Lay out the bare board, its outline and drilling, for the electronics of a pneumatic bench box. Ten a year.

Datum: the middle of the box, x to the right, y to the rear. The bay is 208 x 164 mm. Four M3 spacers stand at x = ±93, y = ±73.

Six pressure sensors must sit under hose holes in the deck above, at (-22, -22), (-88, 0), (-22, 0), (0, 0), (22, 0) and (44, 0). Each has two rows of three legs, 2.54 mm apart, with 7.62 between the rows.

The board also carries ten two-pole connectors for pumps and valves, six at 2.5 mm pitch and four at 2.0; nine indicator lamps with legs 2.54 apart, to be seen from the front; a four-pole connector for the hand controller and a two-pole one for the emergency stop, both at 2.5 mm pitch. All legs are 0.6 mm thick. Wires rise from the pump and valve connectors to the deck. The stop's connector hangs under the board, and its wires run below. Power comes from a 12 V, 3 A adapter through a jack on the board, reached through the back wall's window, which is open from x = -66 to 66.

Spacers and sensors are fixed, so I place those first and give nearly all the rest the front half, where hands and eyes come in. The board is 200 x 158 mm, which leaves 4 mm at the sides and 3 mm front and rear. It is etched FR4, 1.6 mm thick, with 3.2 mm holes for the M3 screws.

The ten load connectors stand in one row at y = -45, 13 mm apart from x = -32 to 85, so each plug can be gripped and its wires traced. The lamps are in front of them, five at y = -67 and four at y = -57, where no plug hides them. The controller's connector is at the front left, at (-62, -60). The stop's is at (80, 12), behind the row and on the underside.

Holes are 1.0 mm for the 0.6 mm legs. At the four small connectors they are 0.8 mm, which leaves 1.2 mm of board between holes at 2.0 mm pitch.

The 12 V jack stands at the rear, its mouth flush with the board's edge at x = 40, where the window is open. Without its holes, nothing on the board would have power. It is a barrel jack for a 5.5 x 2.1 mm plug, rated 5 A, because some of that size bear only 2.5 A and the adapter gives 3. Its three legs take 1.6 mm holes, 7.7, 10.7 and 13.7 mm in from the edge, with the middle one 4.7 mm to the left. The jack is bought to this pattern, and the adapter with a plug to match.

The model, in build123d:

```python
"""Driver board."""

from build123d import *

CUT = Mode.SUBTRACT
PIN_PITCH = 2.54
FINGER = 22
M3_CLEAR = 3.2
PCB = 1.6
BOARD_W = 200
BOARD_D = 158
BOARD_HOLES = [(x, y) for x in (-93, 93) for y in (-73, 73)]
XH_PITCH = 2.5
PH_PITCH = 2
PH_HOLE = 0.8
CHANNEL_PITCH = 13
HEADERS = [(-32 + CHANNEL_PITCH * k, -45) for k in range(10)]
LARGE_HEADERS, SMALL_HEADERS = HEADERS[:6], HEADERS[6:]
LAMPS = [(-19 + CHANNEL_PITCH * k, -67) for k in range(5)] + [(43 + CHANNEL_PITCH * k, -57) for k in range(4)]
SENSORS = [(FINGER * i, FINGER * j) for i, j in ((-1, -1), (-4, 0), (1, 0), (-1, 0), (0, 0), (2, 0))]  # under holes of the deck
SENSOR_ROWS = 7.62
LINK_HEADER, STOP_HEADER = (-62, -60), (80, 12)
PIN_HOLE = 1
JACK = (40, BOARD_D / 2)  # the middle of its mouth, flush with the rear edge
JACK_PINS = [(0, -13.7), (0, -7.7), (-4.7, -10.7)]  # centre pin, sleeve and switch
JACK_HOLE = 1.6


def row(count, pitch=XH_PITCH):
    return [((k - (count - 1) / 2) * pitch, 0) for k in range(count)]


def at_each(places, pins):
    return [(x + dx, y + dy) for x, y in places for dx, dy in pins]


SENSOR_PINS = [(x, side * SENSOR_ROWS / 2) for side in (-1, 1) for x, _ in row(3, PIN_PITCH)]

with BuildPart() as board:
    with BuildSketch():
        RectangleRounded(BOARD_W, BOARD_D, 1)
        with Locations(*BOARD_HOLES):
            Circle(M3_CLEAR / 2, mode=CUT)
        with Locations(*at_each([*LARGE_HEADERS, STOP_HEADER], row(2)), *at_each([LINK_HEADER], row(4)),
                       *at_each(LAMPS, row(2, PIN_PITCH)), *at_each(SENSORS, SENSOR_PINS)):
            Circle(PIN_HOLE / 2, mode=CUT)
        with Locations(*at_each(SMALL_HEADERS, row(2, PH_PITCH))):
            Circle(PH_HOLE / 2, mode=CUT)
        with Locations(*at_each([JACK], JACK_PINS)):
            Circle(JACK_HOLE / 2, mode=CUT)
    extrude(amount=PCB)

result = board.part
```
